- A load port pushes a wafer box up to an aluminium window frame. Two pads below the window give the box a plastic face to meet.
- Datum: the frame's front face, which is also the seal plane. Nothing may stand proud of it, or the box stops short of the seal.
- Each pad sits in a round recess, 9.5 mm across and 1.5 mm deep. A 4 mm hole goes on from its floor, to 8.5 mm below the front face.
- The hole is blind: the pad goes in from the front and can't be held from behind.
- Load: the dock drive stalls at 53 N. In the worst case one pad takes all of it.
- It stands near open wafers and is wiped with isopropanol.
- 600 a year.

What counts here is a flush face and a hold that needs nothing from behind. The pad is therefore a turned acetal button that is pressed in.

Its head is 1.5 mm thick, as deep as the recess, so the face ends level with the frame. At 9.3 mm across it has 0.1 mm of room all round. The box's push goes through the head into the recess floor: 53 N / 55 mm² = 1 MPa, which acetal bears easily.

The stem is 4.08 mm thick for a 4 mm hole. Two grooves, 1.1 mm wide and 3.4 mm across at the bottom, leave three rings that bite in the hole. A 0.4 mm chamfer starts the stem. It ends 7.5 mm below the face, 1 mm short of the hole's end, so that the head seats first.

The model, in build123d:

```python
"""Frame pad."""

from build123d import *

HIGH = (Align.CENTER, Align.CENTER, Align.MAX)
CUT = Mode.SUBTRACT


def both(half, middle=0):
    return (middle - half, middle + half)


RUNNING = 0.1  # room all round the head in its recess
PAD_D = 9.5
PAD_T = 1.5
PAD_STEM = 4
PAD_STEM_L = 6
PAD_GROOVE_D, PAD_GROOVES = 3.4, [both(0.55, z) for z in (-5.6, -3.6)]  # they leave rings that bite in the hole


def span(u, v, r=0, mode=Mode.ADD):
    """A rectangle between two pairs of coordinates, in the sketch being drawn."""
    with Locations((sum(u) / 2, sum(v) / 2)):
        if r:
            RectangleRounded(abs(u[1] - u[0]), abs(v[1] - v[0]), r, mode=mode)
        else:
            Rectangle(abs(u[1] - u[0]), abs(v[1] - v[0]), mode=mode)


def neck(d, z0, z1, r=0):
    """Turns a round piece down to d between two heights, with corners of radius r."""
    with BuildSketch(Plane.XZ) as gap:
        span((d / 2, 2 * d), (z0, z1), r)
    revolve(gap.sketch, axis=Axis.Z, mode=CUT)


with BuildPart() as pad:
    Cylinder(PAD_D / 2 - RUNNING, PAD_T, align=HIGH)
    Cylinder((PAD_STEM + 0.08) / 2, PAD_T + PAD_STEM_L, align=HIGH)
    chamfer(pad.edges().sort_by(Axis.Z)[0], 0.4)
    for heights in PAD_GROOVES:
        neck(PAD_GROOVE_D, *heights)

result = pad.part
```
